Seal the joint between a welding robot's connector box and the vertical iron wall that carries it, against dust and splashing water. Heights are from the floor and sideways distances from the wall's centreline. The milled wall is 152 mm wide at the floor and 144 mm at height 181. The box's rigid, milled back is 190 mm wide and spans heights 24 to 185. Four M6 screws pass at ±58, at heights 96 and 156. A 56 mm cable hole is centred at height 72, and an earth terminal needing a 22 mm opening stands at 52 to one side, height 130. The closed joint is 0.4 mm thick. The box comes off for repairs; 400 are needed a year.

The joint is flat and static, so a sheet gasket is enough and needs no groove in either casting. I chose 0.8 mm closed-cell silicone foam, because 0.5 mm solid nitrile rubber with 6.6 mm screw holes won't close to 0.4 mm. Solid rubber keeps its volume: a fifth of that sheet is 1.8 cm³, which would have to bulge about 5 mm out of every edge, and four M6 screws can't force that. The joint would stay near 0.5 mm thick, with little pressure far from the screws. The foam closes to half its thickness at about 0.2 MPa. Over its 175 cm² that is 3.5 kN, which four M6 screws give easily. A steel washer round each screw, 11 mm across and 0.4 mm thick, stops the box at 0.4 mm.

The outline is 136 by 153 mm with 5 mm corners, from height 28 to 181. That keeps it about 4 mm inside the wall's narrow upper end, and inside the box's edges. The cable hole is the full 56 mm, so no foam stands in the cables' way. The screws get 12 mm holes, with room for their washers.

The 22 mm opening lets the earth terminal stand on bare iron. It leaves 5 mm of foam to the side edge; the 12 mm screw holes leave 4 mm, the narrowest land. The lowest screws are 68 mm above the bottom edge, so sealing there relies on the box's stiff back.

CAD program (CadQuery, mm):

```python
"""Box gasket, drawn lying flat: x runs sideways from the wall's centreline, y is the height from the floor."""

import cadquery as cq

GASKET = 0.8  # closed-cell silicone foam
STOP_HOLE = 12  # for the steel washers round the screws, 11 across


def both_sides(*spots):
    return [(side * u, v) for u, v in spots for side in (1, -1)]


WALL_WINDOW = (0, 72)
WALL_WINDOW_D = 56
BOX_TAPS = both_sides((58, 96), (58, 156))
EARTH_SPOTS = both_sides((52, 130))  # of the box and of the base frame
EARTH_WINDOW_D = 22  # the base frame's terminal stands in it

gasket = (
    cq.Workplane("XY")
    .moveTo(0, (28 + 181) / 2)
    .rect(2 * 68, 181 - 28)
    .extrude(GASKET)
    .edges("|Z")
    .fillet(5)
    .faces(">Z")
    .workplane(origin=(0, 0, 0))
    .pushPoints(BOX_TAPS)
    .hole(STOP_HOLE)
    .pushPoints([WALL_WINDOW])
    .hole(WALL_WINDOW_D)
    .pushPoints(EARTH_SPOTS[1:])
    .hole(EARTH_WINDOW_D)
)

result = gasket
```
